This cover closes the sensor hood on a robot's roof and lets a lidar look out over it. Take the lidar's axis and the roof's surface as datum. The hood's open rim is 110 mm wide and 24 mm above the roof; it runs from 94 mm behind the axis to 18 mm ahead, then curves down over the robot's brow with a 165 mm radius. The hood's nose, 124 mm ahead of the axis at 13 mm below the roof's surface, leans 19 degrees forward as it rises; square to that lean, its corners have a 44 mm radius. The lidar's base is 45 mm square and ends at 32 mm; its round neck above that is 44 mm across, and it scans from 45 mm upwards, which the cover must leave free. Four M3 screws come up from below, 45 mm each side, at 22 and 78 mm behind the axis, through a plate whose top is at 17 mm. Behind the hood lies a flat satellite aerial, 9 mm high and 128 mm across, its middle 160 mm behind the axis. Rain and sun are constant; 50 a year.

Curved over the brow, hollow and full of small bosses, the cap would need a costly mould for 50 pieces a year. I print it in PA12 powder with 3 mm walls and paint it white.

Its top is 39 mm above the roof, 6 mm below the scan. It stands out 1.5 mm beyond the hood's sides, so water drips past the joint, and leaves 0.5 mm above the rim for a sealing bead. Behind the hood it runs on as an eave over the front half of the satellite aerial, and a cross wall closes the hood's back.

The lidar passes through a 44.6 mm hole in a thickened ring. A 47.2 mm groove there squeezes a 2 mm O-ring on the neck by a fifth. Four 9 mm posts stand on the plate and hold threaded inserts, so no screw shows or leaks from above.

The part in CadQuery (millimetres):

```python
"""Sensor cap.

X points forward and Z up, from the floor under the middle of the robot.
The lidar's axis stands at X = 310, and the roof's surface lies at Z = 688.
"""

import cadquery as cq

WALL = 3
SEAM = 0.5
SIDE = 281
LIDAR_X = 310
HOOD_LENGTH, HOOD_BACK, HOOD_NOSE, HOOD_HALF, HOOD_R, HOOD_LEAN = 283, 216, (434, 0, 675), 55, 44, 19
BAND_TOP, BAND_DROOP_X, BAND_DROOP_R = 712, 328, 165
CAP_TOP, CAP_DROOP_X, CAP_DROOP_R, CAP_EDGE_R, CAP_LIP = 727, 335, 135, 14, 1.5
LIGHT_SHEET = 2

HOOD = cq.Plane(cq.Location(HOOD_NOSE, (0, HOOD_LEAN, 0)))
HOOD_SCREWS = [(x, y) for x in (232, 288) for y in (-45, 45)]
LIDAR_PLATE_Z = 703
LIDAR_SEAL_Z = CAP_TOP - WALL


def droop(top, start, radius):
    """A body whose top runs level to start, then curves down over the brow."""
    return (
        cq.Workplane("XZ")
        .moveTo(100, 500)
        .lineTo(start + radius, 500)
        .lineTo(start + radius, top - radius)
        .tangentArcPoint((start, top), relative=False)
        .lineTo(100, top)
        .close()
        .extrude(SIDE, both=True)
    )


def hood_body(drop, depth, edge_radius):
    """The leaning hood, its sides moved inward by depth and its top lowered by drop."""
    return (
        cq.Workplane(HOOD)
        .workplane(offset=-110)
        .center(-HOOD_LENGTH / 2, 0)
        .rect(HOOD_LENGTH - 2 * HOOD_R, 2 * (HOOD_HALF - HOOD_R))
        .offset2D(HOOD_R - depth)
        .extrude(180)
        .intersect(droop(CAP_TOP - drop, CAP_DROOP_X, CAP_DROOP_R - drop))
        # the fillet runs on from the level side edges around the whole top
        .edges("|X")
        .fillet(edge_radius)
    )


def rod(diameter, z0, z1, places):
    return (
        cq.Workplane("XY", origin=(0, 0, z0))
        .pushPoints(places)
        .circle(diameter / 2)
        .extrude(z1 - z0)
    )


foot = LIDAR_PLATE_Z + LIGHT_SHEET
lidar = [(LIDAR_X, 0)]

back_wall = hood_body(1, 1 - CAP_LIP, CAP_EDGE_R - 1).intersect(
    cq.Workplane("XY").box(WALL, 2 * SIDE, 2 * CAP_TOP).translate((HOOD_BACK + WALL / 2, 0, 0))
)

cap = (
    hood_body(0, -CAP_LIP, CAP_EDGE_R)
    .cut(hood_body(WALL, WALL - CAP_LIP, CAP_EDGE_R - WALL))
    .union(back_wall)
    .cut(droop(BAND_TOP + SEAM, BAND_DROOP_X, BAND_DROOP_R + SEAM))
    .union(rod(9, foot, CAP_TOP - 2, HOOD_SCREWS))
    .cut(rod(4, foot, foot + 9, HOOD_SCREWS))
    .union(rod(54, LIDAR_SEAL_Z - 3, LIDAR_SEAL_Z + 2, lidar))
    .cut(rod(44.6, foot - 30, foot + 30, lidar))
    .cut(rod(47.2, LIDAR_SEAL_Z - 1.3, LIDAR_SEAL_Z + 1.3, lidar))  # groove for a 2 mm O-ring
)

result = cap
```
